- Middle shaft of a wheelchair's two-stage gearbox, with a disconnect inside it. Positions are along its axis from the gearbox's joint face, outward positive.
- Turns in two 6002 bearings (15 bore), at −29 to −20 and 23 to 32.
- Drives an 82-tooth gear, module 1.5, profile shift −0.3, face 5 to 21, 72 mm away, at 5.86:1.
- A loose gear with a 16 mm bush runs on it between −20 and −3. The gear drives through a 4 × 30 cross pin lying in slots in its outer end.
- That pin sits at −4.5 and must slide 4.7 outward. An 8 mm rod on the axis carries it, entering from the inner end; a 7.4 mm spring behind the rod needs room out to 18.
- Worst torque 16.7 N m; 360 rpm; greased.
- 20 a year.

A rod, a spring and a sliding pin must live inside a shaft that also carries a 14-tooth pinion. I cut the pinion on the shaft. Its root radius is 9.1 mm, so a separate pinion on a 15 mm seat would have only 1.6 mm of wall and no room for a key. Cut solid, it keeps 5 mm around the 8.1 mm bore.

The bore is blind and stops at 18 mm, where the spring seats. Two opposite windows, 4.2 mm wide and 9 mm long, let the pin make its stroke. An 18 mm collar at −3 keeps the loose gear in place.

The pinion is 18 mm wide, 1 mm over the gear's face at each side. It carries 16.7 N m / 10.5 mm = 1,590 N, about 240 MPa at the root, so I use case-hardened 16MnCr5. The shaft is turned, slotted and hobbed. After hardening, the bearing seats and the 15.97 mm bush journal are ground.

The part in CadQuery (millimetres):

```python
"""Countershaft."""

from math import acos, cos, degrees, pi, radians, sin, tan
import cadquery as cq

SIDES = (-1, 1)


def polar(length, angle):
    return (length * cos(radians(angle)), length * sin(radians(angle)))


BEARING = {6002: (15, 20.4, 32, 9)}  # bore, inner ring, outside, width; all are sealed on both sides (2RS)
LEAD_IN = 0.5
JOURNAL_PRESS = 0.01
FINAL_MODULE = 1.5
FINAL_PINION = 14
SHIFT, BACKLASH = 0.3, 0.1
CASE_FLOOR = -20
COVER_FLOOR = 23
BUSH_JOURNAL = 15.97
FINAL_PINION_FACE = (4, 22)
TIP_CHAMFER = 0.3
DOG_SHOULDER, DOG_DEPTH, DOG_PIN, DOG_SLOT, DOG_TRAVEL = -3, 3.5, (4, 30), 4.2, 4.7  # freewheel dog
DOG_Z = DOG_SHOULDER - DOG_DEPTH + DOG_PIN[0] / 2
ROD_D = 8
SPRING_FLOOR = 18


def tip_radius(module, teeth, shift):
    return module * (teeth / 2 + 1 + shift)


def tooth_gaps(module, teeth, shift, z, width):
    """The ring that a hob cuts away from height z up: 20 degree involutes, with a tooth on +x."""
    pressure, pitch, tip = radians(20), module * teeth / 2, tip_radius(module, teeth, shift)
    base, root = pitch * cos(pressure), tip - 2.25 * module

    def half(r):
        roll = acos(base / max(r, base))
        return degrees((module * (pi / 2 + 2 * shift * tan(pressure)) - BACKLASH) / (2 * pitch) + tan(pressure) - pressure - tan(roll) + roll)

    over, foot = tip + 0.1, max(base, root + 0.3 * module)
    flank = [(r, half(r)) for r in (foot, 0.6 * foot + 0.4 * over, over)]
    heel = half(foot) + degrees(0.2 * module / root)
    gaps = cq.Workplane("XY", origin=(0, 0, z)).circle(tip + 2).moveTo(*polar(foot, -half(foot)))
    for k in range(teeth):
        turn, following = 360 * k / teeth, 360 * (k + 1) / teeth
        rise, fall = [[polar(r, turn + s * a) for r, a in flank] for s in SIDES]
        gaps = (
            gaps.threePointArc(rise[1], rise[2])
            .lineTo(*fall[2])
            .threePointArc(fall[1], fall[0])
            .lineTo(*polar(root, turn + heel))
            .lineTo(*polar(root, following - heel))
            .lineTo(*polar(foot, following - half(foot)))
        )
    return gaps.close().extrude(width)


COUNTER_R = (BEARING[6002][0] + JOURNAL_PRESS) / 2
COUNTER_ENDS = (CASE_FLOOR - BEARING[6002][3], COVER_FLOOR + BEARING[6002][3])
ROD_BORE, COUNTER_TIP = ROD_D + 0.1, tip_radius(FINAL_MODULE, FINAL_PINION, SHIFT)
COUNTERSHAFT = [
    (ROD_BORE / 2, COUNTER_ENDS[0]),
    (COUNTER_R - LEAD_IN, COUNTER_ENDS[0]),
    (COUNTER_R, COUNTER_ENDS[0] + LEAD_IN),
    (COUNTER_R, CASE_FLOOR),
    (BUSH_JOURNAL / 2, CASE_FLOOR),
    (BUSH_JOURNAL / 2, DOG_SHOULDER),
    (9, DOG_SHOULDER),
    (9, FINAL_PINION_FACE[0]),
    (COUNTER_TIP - TIP_CHAMFER, FINAL_PINION_FACE[0]),
    (COUNTER_TIP, FINAL_PINION_FACE[0] + TIP_CHAMFER),
    (COUNTER_TIP, FINAL_PINION_FACE[1] - TIP_CHAMFER),
    (COUNTER_TIP - TIP_CHAMFER, FINAL_PINION_FACE[1]),
    (9, FINAL_PINION_FACE[1]),
    (9, COVER_FLOOR),
    (COUNTER_R, COVER_FLOOR),
    (COUNTER_R, COUNTER_ENDS[1] - LEAD_IN),
    (COUNTER_R - LEAD_IN, COUNTER_ENDS[1]),
    (0, COUNTER_ENDS[1]),
    (0, SPRING_FLOOR),
    (ROD_BORE / 2, SPRING_FLOOR),
]
DOG_WINDOW = (DOG_Z - 0.2, DOG_Z + DOG_TRAVEL - (DOG_SLOT - DOG_PIN[0]) / 2)

shaft = cq.Workplane("XZ").polyline(COUNTERSHAFT).close().revolve(360, (0, 0, 0), (0, 1, 0))
gaps = tooth_gaps(FINAL_MODULE, FINAL_PINION, SHIFT, FINAL_PINION_FACE[0], FINAL_PINION_FACE[1] - FINAL_PINION_FACE[0])
window = (
    cq.Workplane("YZ")
    .center(0, (DOG_WINDOW[0] + DOG_WINDOW[1]) / 2)
    .slot2D(DOG_WINDOW[1] - DOG_WINDOW[0] + DOG_SLOT, DOG_SLOT, 90)
    .extrude(10, both=True)
)

result = shaft.cut(gaps).cut(window)
```
